This piece ties a moving saddle to its drive belt. Datum: x along the belt from the saddle's middle, y from midway between the two belt runs, z up from the rail plate's face.

The gripped run is a 3 mm pitch HTD belt, 15 mm wide, from z = −5.3 to 9.7. Its teeth point towards y = 0; their roots are at y = 9.17, and one is centred at x = 2.25. The belt's back is at y = 10.35. A flat plate closes the joint with its face at y = 10.2, held by M3 screws at x = ±6, z = 13.5.

The saddle has a pocket 44.5 × 26 mm, centred at y = 5, with its floor at z = 17.6. Two M4 screws come down through it at x = ±14, y = 1.5. The other belt run's teeth reach y = −8.1. The drive pulls with up to 190 N. Two axes use it: 600 a year.

Teeth should carry the pull, with friction only as help. I mill the clamp from aluminium bar, 38.5 mm long, with 13 grooves at 3 mm pitch. At 190 N each tooth bears 15 N one way, and 16 N the other way, where the first groove has no wall and only 12 teeth bear. The first groove runs out at one end, and a whole 1 mm land closes the other.

The grooves are 2 mm wide and 1.25 mm deep, so the teeth don't bottom. They are open below and end just above the belt's upper edge. The belt's seat is stepped back 1.03 mm from the closing face. The belt's back is 1.18 mm thick there, so the plate pinches it by 0.15 mm.

Above the belt the full block remains, up to z = 17.6, for the M3 and M4 threads. Its other side stops at y = −5.5, which leaves 2.6 mm to the returning belt.

CAD program (CadQuery, mm):

```python
"""Belt clamp."""

import math
import cadquery as cq

SIDES = (-1, 1)
PITCH = {3: 0.5, 4: 0.7, 5: 0.8, 6: 1, 8: 1.25}
TAP_DRILL = {3: 2.5, 4: 3.3, 5: 4.2, 6: 5, 8: 6.8}
PLATE_T = 15.88
BELT_PITCH, PULLEY_TEETH, BELT_TEETH, BELT_W = 3, 20, 287, 15  # HTD 3M
BELT_LAND = 0.38
PULLEY_FLANGE = 1.2
PULLEY_HUB = 6.5
PULLEY_LIFT = 2.1
PULLEY_R = PULLEY_TEETH * BELT_PITCH / (2 * math.pi)
PULLEY_X = (BELT_TEETH - PULLEY_TEETH) * BELT_PITCH / 4
BELT_Z = PULLEY_LIFT + PULLEY_HUB + PULLEY_FLANGE + BELT_W / 2 + 0.75 - PLATE_T
CLAMP_L, CLAMP_YS, CLAMP_ZS, CLAMP_SCREW_Z = 38.5, (-5.5, 10.2), (-6, 17.6), 13.5  # its first groove runs out at one end, and a whole land closes the other
CLAMP_STEP_Z = BELT_Z + BELT_W / 2 + 1.5
GROOVE_H, GROOVE_END_Z, GROOVE_XS = 1.25, CLAMP_STEP_Z - 1.2, [(BELT_PITCH / 2 - PULLEY_X) % BELT_PITCH + k * BELT_PITCH for k in range(-7, 6)]

CLAMP_SCREWS = [(s * 14, 1.5) for s in SIDES]
GRIP_SCREWS = [(CLAMP_SCREW_Z, s * 6) for s in SIDES]  # (z, x) on the back face


def slab(length, y0, y1, z0, z1):
    return cq.Workplane("XY", origin=(0, y0, z0)).box(
        length, y1 - y0, z1 - z0, centered=(True, False, False)
    )


def tap(body, face, points, d, depth):
    """A blind tapped hole, drilled three pitches deeper than its thread."""
    return (
        body.copyWorkplane(face)
        .pushPoints(points)
        .cboreHole(TAP_DRILL[d], d, depth, depth + 3 * PITCH[d])
    )


land = PULLEY_R - BELT_LAND

# grooves for the belt's teeth
grooves = (
    cq.Workplane("XZ", origin=(0, land, 0))
    .pushPoints([(x, GROOVE_END_Z - 11) for x in GROOVE_XS])
    .slot2D(24, 2, 90)
    .extrude(GROOVE_H)
)

clamp = (
    slab(CLAMP_L, *CLAMP_YS, *CLAMP_ZS)
    .cut(slab(2 * CLAMP_L, land, CLAMP_YS[1], CLAMP_ZS[0], CLAMP_STEP_Z))
    .cut(grooves)
)
clamp = tap(clamp, cq.Workplane("XY", origin=(0, 0, CLAMP_ZS[1])), CLAMP_SCREWS, 4, 8)
clamp = tap(clamp, cq.Workplane("ZX", origin=(0, CLAMP_YS[1], 0)), GRIP_SCREWS, 3, 8.5)

result = clamp
```
